A load of up to 3.5 kg hangs under a drone on this pin, by a flat steel ring. Drawing the pin drops the load.

Datum: middle of the ring, y along the pin toward the servo.
- Bearing: two plain bushes, 6 mm bore and 10 mm long, from y = 1.5 to 11.5 mm and from -1.5 to -11.5 mm. The ring, 2 mm thick, hangs between them in the gap of the clevis that holds them, 2.6 mm wide, from y = -1.3 to 1.3 mm.
- Stroke: 9.8 mm toward +y. Shut, the pin must bear in both bushes; drawn, it must leave the gap free.
- It must find its way back through the ring and the far bush when it shuts.
- A flat link, on a shoulder screw with an M2 thread, pulls at y = 15 mm, in a plane 2.5 mm to one side of the axis.
- Load: 103 N, in a 3 g landing. Wet, -20 to 40 °C.
- 40 a year.

Strength isn't the issue: 103 N across the 3 mm between the bushes bends a 6 mm pin with under 4 MPa. Rust and sticking are, so it is stainless 303, which also turns well. It measures 5.95 mm in the 6 mm bushes.

The tip lies at y = -8 mm when shut. Drawn by 9.8 mm it stands at +1.8 mm, 0.5 mm clear of the gap. The last 3.5 mm taper to 2.5 mm, so the pin can pick up a ring that hangs slightly off and then enter the far bush. That leaves 3 mm at full diameter in the far bush, enough for this load.

At the other end a flat is milled 1.5 mm off the axis, with the M2 thread at y = 15 mm. The screw's 2 mm shoulder then puts the link in its plane. The flat begins at the bush's outer end, so the bearing length stays fully round.

The model, in build123d:

```python
"""Release pin."""

from build123d import *

PIN_D = 6
PIN_PLAY = 0.05
PIN_TIP = -8
PIN_EYE = 15
PIN_TAIL = 18.5
PIN_FLAT = 1.5
PIN_FLAT_FROM = 11.5
PIN_NOSE_D = 2.5
PIN_NOSE_L = 3.5
X = Vector(1, 0, 0)
CUT = Mode.SUBTRACT


def boss(d, at, direction, length, mode=Mode.ADD):
    """A round boss from a place along a direction."""
    with BuildSketch(Plane(at, z_dir=direction)) as face:
        Circle(d / 2)
    extrude(face.sketch, length, mode=mode)


def hole(d, at, direction, depth):
    boss(d, at, direction, depth, CUT)


def pad(x, y, length, width, z, height, r=0, mode=Mode.ADD, plane=Plane.XY):
    """A rectangle with corner radius r, extruded from the level z of a plane."""
    with BuildSketch(plane.offset(z)) as face:
        with Locations((x, y)):
            RectangleRounded(length, width, r) if r else Rectangle(length, width)
    extrude(face.sketch, height, mode=mode)


def pocket(x, y, length, width, z, depth, r=0, plane=Plane.XY):
    pad(x, y, length, width, z, depth, r, CUT, plane)


def turned(profile, frame=Location(), mode=Mode.ADD):
    """A profile of (radius, height) revolved about the z axis of a frame."""
    with BuildSketch(Plane(frame * Plane.XZ.location)) as face:
        Polygon(*profile, align=None)
    revolve(face.sketch, Axis(frame.position, Plane(frame).z_dir), mode=mode)


ALONG_Y = Rot(-90, 0, 0)
PIN_R = (PIN_D - PIN_PLAY) / 2
PIN_PROFILE = [(PIN_NOSE_D / 2, PIN_TIP), (PIN_R, PIN_TIP + PIN_NOSE_L), (PIN_R, PIN_TAIL)]

with BuildPart() as pin:
    turned([(0, PIN_TIP), *PIN_PROFILE, (0, PIN_TAIL)], ALONG_Y)
    pocket(PIN_TAIL, 0, 2 * (PIN_TAIL - PIN_FLAT_FROM), PIN_D, PIN_FLAT, PIN_D, plane=Plane.YZ)
    hole(2, (PIN_FLAT, PIN_EYE, 0), -X, PIN_D)

result = pin.part
```
